We need the top plate of a small four-wheeled robot: it ties four motor mounts together and carries the owner's boards and battery.

Take the plate's centre as datum, x across and y along. The mounts sit against the underside. Each takes four M3 screws from above, at x = ±34.5 and ±48.5, y = ±44 and ±60, sixteen in all. Nothing else on the plate locates the mounts. At assembly a straight edge across the outer faces of both mounts on a side, each 26 mm wide, squares them before the screws are tightened. They must stay square within 0.6 degrees.

The tyres' inner faces stand at x = ±63 and rise past the plate. Length may not exceed 200 mm. Owners need at least 100 x 150 mm of flat area, places for M3 spacers at the ends and sides, and a central way up for eight 0.5 mm² motor leads in one sleeve.

The loaded robot weighs 17.2 N. At worst one pair of wheels, at x = ±76, carries it all. Use is indoors and dry. We build 3,000 a year, at low cost.

Everything here lies in one plane, so I make it a flat laser-cut plate with no bends, 120 x 173 mm. That leaves 3 mm to each tyre. At 3,000 a year a blanking die isn't worth its price.

The material is 6061-T6, 2 mm thick, left bare for dry rooms. Each wheel of the loaded pair gives 8.6 N x 76 mm = 654 N mm at the midline. Beside the holes 149 mm of plate remains, so the stress is about 7 MPa, and 13 MPa if only half the length works. Strength is no issue.

The mount holes limit how far a mount can turn. At 3.2 mm they leave a screw of a full 3 mm 0.1 mm all round, 10.6 mm from the middle of each group of four, which is 0.54 degrees. A 3.4 mm hole would double that. But an M3 thread may measure only 2.87 mm, which makes it 0.165 mm and 0.89 degrees, so the holes alone don't keep the 0.6. The straight edge has to: 0.6 degrees shows as a gap of 0.27 mm across a mount's 26 mm face, and the screws are tightened only once both faces lie closer than that.

Eight more 3.2 mm holes take spacers: three across each end at 40 mm pitch, and one midway along each side. The leads come up through a 17.5 mm hole in the centre. The corners are rounded to 5 mm for the hands.

The model, in CadQuery:

```python
"""Deck plate."""

import cadquery as cq

WHEELBASE = 104
CORNERS = {"near left": (-1, -1), "near right": (1, -1), "far right": (1, 1), "far left": (-1, 1)}
DECK_W, DECK_L, DECK_T = 120, 173, 2
DECK_CORNER = 5
CABLE_HOLE = 17.5
DECK_HOLE = 3.2  # M3, ISO 273 fine: it leaves a bracket up to about a degree of play, which a straight edge takes out at assembly, and takes the buyer's spacers
SPARE_PITCH, SPARE_END, SPARE_SIDE = 40, 77.5, 50
FOOT_X = 41.5  # middle of a bracket's four screws
FOOT_PITCH_X, FOOT_PITCH_Y = 14, 16


def grid(pitch_x, pitch_y, x=0, y=0):
    return [(x + i * pitch_x / 2, y + j * pitch_y / 2) for j in (-1, 1) for i in (-1, 1)]


DECK_SCREWS = [at for side, end in CORNERS.values() for at in grid(FOOT_PITCH_X, FOOT_PITCH_Y, side * FOOT_X, end * WHEELBASE / 2)]
SPARE_HOLES = [(i * SPARE_PITCH, end * SPARE_END) for end in (-1, 1) for i in (-1, 0, 1)] + [(-SPARE_SIDE, 0), (SPARE_SIDE, 0)]

deck = (
    cq.Workplane("XY")
    .box(DECK_W, DECK_L, DECK_T, centered=(True, True, False))
    .edges("|Z")
    .fillet(DECK_CORNER)
    .faces(">Z")
    .workplane(origin=(0, 0, DECK_T))
    .hole(CABLE_HOLE)
    .pushPoints(DECK_SCREWS + SPARE_HOLES)
    .hole(DECK_HOLE)
)

result = deck
```
